A servo's output gear is driven by a small pinion that turns on a fixed, hardened pin of 2.00 mm. Design that pinion. z = 0 is its lower end, where it rests on another gear turning on the same pin.
- Output gear: brass, 31 teeth, module 0.5, 20 degrees, profile shift 0.4, tip 16.85 mm, 10.65 mm away, z = 0 to 5.3. Ratio 31:10.
- A steel wheel, 2.4 mm thick, is fixed to the pinion and lies at z = 5.7 to 8.1. It brings in 0.69 N m, and its hole can be made to suit.
- A brass thrust face lies at z = 8.4.
- At stall the output mesh carries 245 N and the wheel's mesh about 100 N, in the same direction. Free speed is 205 rpm, greased.
- The shop can't grind a bore this small. It needs 100,000 a year.

Ten teeth of module 0.5 would be undercut without a profile shift of at least (17 - 10) / 17 = 0.41. A shift of 0.5 avoids that and, with the output gear's 0.4, gives the 10.65 mm centre distance.

The root circle is then 4.25 mm, and a 2.02 mm bore leaves 1.1 mm of wall. So the pinion can run straight on the pin, over its full 8.2 mm: 344 / (2 x 8.2) = 21 MPa, which grease can carry at this speed. Since the bore can't be ground, it is reamed before the steel is case-hardened.

The teeth run full for 5.7 mm, past the output gear and up to the wheel. Over the last 2.5 mm they are turned down from 6.4 to 5.9 mm and press into a toothed hole in the wheel, which stops on the step. The end stands 0.1 mm proud of the wheel, so the hard pinion takes the thrust. Chamfers on both ends help it into hole and mesh.

CAD program (CadQuery, mm):

```python
"""Pinion 3, drawn upside down: z = 0 is its upper end, which lies at z = 8.2 in the brief."""

import math
import cadquery as cq

PRESSURE_ANGLE = 20
MODULE, TEETH, SHIFT, TIP, THINNING = 0.5, 10, 0.5, 6.4, 0.01
ROOT_D = MODULE * (TEETH - 2.5 + 2 * SHIFT)

BREAK = 0.1
TOOTH_CHAMFER = 0.15
GEAR_GAP = 0.4  # between gears that pass over each other: twice their end play
GEAR_BORE = 2.02  # reamed before hardening, as it is too small to grind after
BUSH_FLANGE_T = 0.3
DECK_BOTTOM, DECK_T = -4, 1.5
DECK_FLOOR = DECK_BOTTOM + DECK_T
WHEEL_1_T, BRIM_T, WHEEL_3_T, OUTPUT_FACE = 1, 1.5, 2.4, 5.3
GEAR_1_Z = DECK_FLOOR + BUSH_FLANGE_T
WHEEL_2_Z = GEAR_1_Z + WHEEL_1_T + GEAR_GAP
PINION_3_Z = WHEEL_2_Z + BRIM_T + GEAR_GAP
WHEEL_3_Z = PINION_3_Z + OUTPUT_FACE + GEAR_GAP
STUB_PROUD = 0.1  # the pinion's end, not its wheel, bears on the thrust face
GEAR_TOP = WHEEL_3_Z + WHEEL_3_T + STUB_PROUD
PINION_3_H = GEAR_TOP - PINION_3_Z
STUB_CUT = 0.25  # a pinion's teeth are turned down so far where they key into its wheel
PINION_3_STUB = WHEEL_3_T + STUB_PROUD


def involute(angle):
    return math.tan(angle) - angle


def polar(radius, degrees):
    return radius * math.cos(math.radians(degrees)), radius * math.sin(math.radians(degrees))


def half_tooth(radius):
    """Half the angle that an involute tooth takes up at this radius, in degrees."""
    pressure, pitch_r = math.radians(PRESSURE_ANGLE), MODULE * TEETH / 2
    there = math.acos(min(pitch_r * math.cos(pressure) / radius, 1))
    thickness = MODULE * (math.pi / 2 + 2 * SHIFT * math.tan(pressure)) - THINNING
    return math.degrees(thickness / (2 * pitch_r) + involute(pressure) - involute(there))


def teeth():
    """The outline of a spur gear, with a tooth on +x."""
    tip, root = TIP / 2, ROOT_D / 2
    start = MODULE * TEETH / 2 * math.cos(math.radians(PRESSURE_ANGLE))
    flank = [(r, half_tooth(r)) for r in (start, (start + tip) / 2, tip)]
    foot_angle, pitch = flank[0][1], 360 / TEETH
    outline = cq.Workplane("XY").moveTo(*polar(root, -foot_angle))
    for i in range(TEETH):
        middle = i * pitch
        left, right = ([polar(r, middle + side * a) for r, a in flank] for side in (1, -1))
        outline = (
            outline.lineTo(*right[0])
            .threePointArc(right[1], right[2])
            .threePointArc(polar(tip, middle), left[2])
            .threePointArc(left[1], left[0])
            .lineTo(*polar(root, middle + foot_angle))
            .threePointArc(polar(root, middle + pitch / 2), polar(root, middle + pitch - foot_angle))
        )
    return outline.close()


height = PINION_3_H
stub = PINION_3_STUB
bore = GEAR_BORE
tip, foot, beyond = TIP / 2, TIP / 2 - STUB_CUT, TIP / 2 + TOOTH_CHAMFER

# Turned down from z = 0 up to the shoulder that its wheel stops on; both ends are chamfered to find their way in.
turning = (
    cq.Workplane("XZ")
    .polyline([
        (foot - TOOTH_CHAMFER, 0),
        (beyond, 0),
        (beyond, stub),
        (foot, stub),
        (foot, TOOTH_CHAMFER),
    ])
    .close()
    .polyline([
        (tip - TOOTH_CHAMFER, height),
        (beyond, height),
        (beyond, height - (beyond - tip + TOOTH_CHAMFER)),
    ])
    .close()
    .revolve(360, (0, 0, 0), (0, 1, 0))
)

result = (
    teeth()
    .extrude(height)
    .cut(turning)
    .copyWorkplane(cq.Workplane("YX"))
    .cskHole(bore, bore + 2 * BREAK, 90)
)
```
